A drain valve screws into a plastic sleeve on an ice bin, and its parallel G1/2 thread doesn't seal by itself. This part seals the joint between the two end faces. Centred on the thread's axis, the valve's shoulder is flat from the 20.96 mm shank out to 32 mm diameter, and the sleeve's face is flat from 22 to 34 mm. The thread has spare depth for a seal up to 3 mm thick. It holds meltwater at 0 °C and 0.05 bar, suits food contact, and must survive the valve being taken off for cleaning. One per bin makes 3,000 a year.

Two flat faces and almost no pressure call for a plain flat ring. EPDM stays elastic at 0 °C, stands water and washing, and is sold in food grades. I cut it from 2 mm strip with a steel-rule die, which needs no mould.

The 21 mm bore just passes over the shank, so the thread centres the ring. The 30 mm outside stays 1 mm inside the edge of the valve's shoulder all round, so the rubber isn't pinched over it. That leaves a sealing band 4 mm wide on the sleeve's face.

Tightening squeezes the ring by 0.3 mm, or 15 percent. This is enough to follow small marks in a turned plastic face without crushing the rubber, so the ring can be used again after the valve has been off.

CAD program (CadQuery, mm):

```python
"""Faucet gasket."""

import cadquery as cq

GASKET_D = (21, 30)
GASKET_T = 2

bore, d = GASKET_D

result = cq.Workplane("XY").circle(d / 2).circle(bore / 2).extrude(GASKET_T)
```
